The middle shaft of a two-stage spur drive. Positions are along its axis from the housing's mounting face.

- Bearings, both 6 × 13 × 5: at 6 to 11 (slides on, then bonded) and 28 to 33 (pressed on).
- It drives a gear of 70 teeth, module 0.8, 20 degrees, profile shift −0.3, at 13 to 22, shaft distance 33.6 mm, five times slower than this shaft.
- It is driven by a gear with a plain 5 mm bore, 4.2 mm wide, at 34.8 to 39, pressed on last.
- Torque: 0.96 N m at peak, both ways, about 800 rpm.
- Greased, sealed housing.
- Wanted: 400 a year.

The ratio and module call for 14 teeth, whose root is only 9.7 mm across. A separate pinion on an 8 mm shaft would have under 1 mm of wall, so teeth and shaft are one piece of 16MnCr5: turned, hobbed, case-hardened and ground.

Fourteen teeth of 20 degrees would be undercut, and a shift of +0.3 avoids that and matches the gear's −0.3. The teeth are 10 mm long, from 12.5 to 22.5, so they overlap the mating face by 0.5 mm at each end. The 8 mm body beside them lies below the root, so the hob runs out freely.

The lower journal is 5.98 mm for the bonded bearing and the upper one 6 mm for the pressed one. The end is 5.02 mm across, which grips the driven gear by interference alone. It is the weakest place: 0.96 N m there gives 39 MPa of shear.

The part in CadQuery (millimetres):

```python
"""Pinion shaft."""

import math
import cadquery as cq

TIGHT = 0.02


def polar(centre, radius, angle):
    return centre[0] + radius * math.cos(math.radians(angle)), centre[1] + radius * math.sin(math.radians(angle))


BOSS_H = 11
DECK_H = 28
SECOND_MODULE = 0.8
PINION_TEETH = 14
SHIFT = 0.3
BACKLASH = 0.06
OUTPUT_GEAR_H, OUTPUT_GEAR_W, FIRST_GEAR_H, FIRST_GEAR_W = 13, 9, 34.8, 4.2
END_PLAY = 0.2


def stepped(start, steps, edge):
    """The profile of a shaft that starts at z = start, with steps (diameter, end z) and chamfered outer corners."""
    profile, sizes = [(0, start)], [0, *(d for d, _ in steps), 0]
    for k, (d, end) in enumerate(steps):
        first, last = (min(edge, (d - other) / 4) for other in (sizes[k], sizes[k + 2]))
        profile += [(d - 2 * first, start), (d, start + first)] if first > 0 else [(d, start)]
        profile += [(d, end - last), (d - 2 * last, end)] if last > 0 else [(d, end)]
        start = end
    return profile + [(0, start)]


def teeth(plane, module, count, shift=0.0):
    """An involute spur gear of 20 degrees, with a tooth on +x."""
    pitch, pressure = module * count / 2, math.radians(20)
    base, root, tip = pitch * math.cos(pressure), pitch - (1.25 - shift) * module, pitch + (1 + shift) * module

    def involute(r):
        a = math.acos(min(base / r, 1))
        return math.tan(a) - a

    def half(r):
        thickness = module * (math.pi / 2 + 2 * shift * math.tan(pressure)) - BACKLASH
        return math.degrees(thickness / (2 * pitch) + involute(pitch) - involute(r))

    step = 360 / count
    outline = plane.moveTo(*polar((0, 0), root, -half(base)))
    for k in range(count):
        rise, fall = (
            [polar((0, 0), r, k * step + way * half(r)) for r in (base, (base + tip) / 2, tip)] for way in (-1, 1)
        )
        outline = (
            outline.lineTo(*rise[0])
            .threePointArc(rise[1], rise[2])
            .lineTo(*fall[2])
            .threePointArc(fall[1], fall[0])
            .lineTo(*polar((0, 0), root, k * step + half(base)))
            .lineTo(*polar((0, 0), root, (k + 1) * step - half(base)))
        )
    return outline.close()


PINION_TIP = SECOND_MODULE * (PINION_TEETH + 2 + 2 * SHIFT)
PINION_SHAFT = [(6 - TIGHT, BOSS_H), (8, OUTPUT_GEAR_H - 0.5), (PINION_TIP, OUTPUT_GEAR_H + OUTPUT_GEAR_W + 0.5), (8, DECK_H - END_PLAY), (6, FIRST_GEAR_H), (5.02, FIRST_GEAR_H + FIRST_GEAR_W)]

profile = stepped(BOSS_H - 5, PINION_SHAFT[:1] + PINION_SHAFT[3:], edge=0.25)
shaft = (
    cq.Workplane("XZ")
    .polyline([(d / 2, z) for d, z in profile])
    .close()
    .revolve(360, (0, 0, 0), (0, 1, 0))
)

low, high = PINION_SHAFT[1][1], PINION_SHAFT[2][1]
pinion = teeth(cq.Workplane("XY", origin=(0, 0, low)), SECOND_MODULE, PINION_TEETH, SHIFT).extrude(high - low)

result = shaft.union(pinion)
```
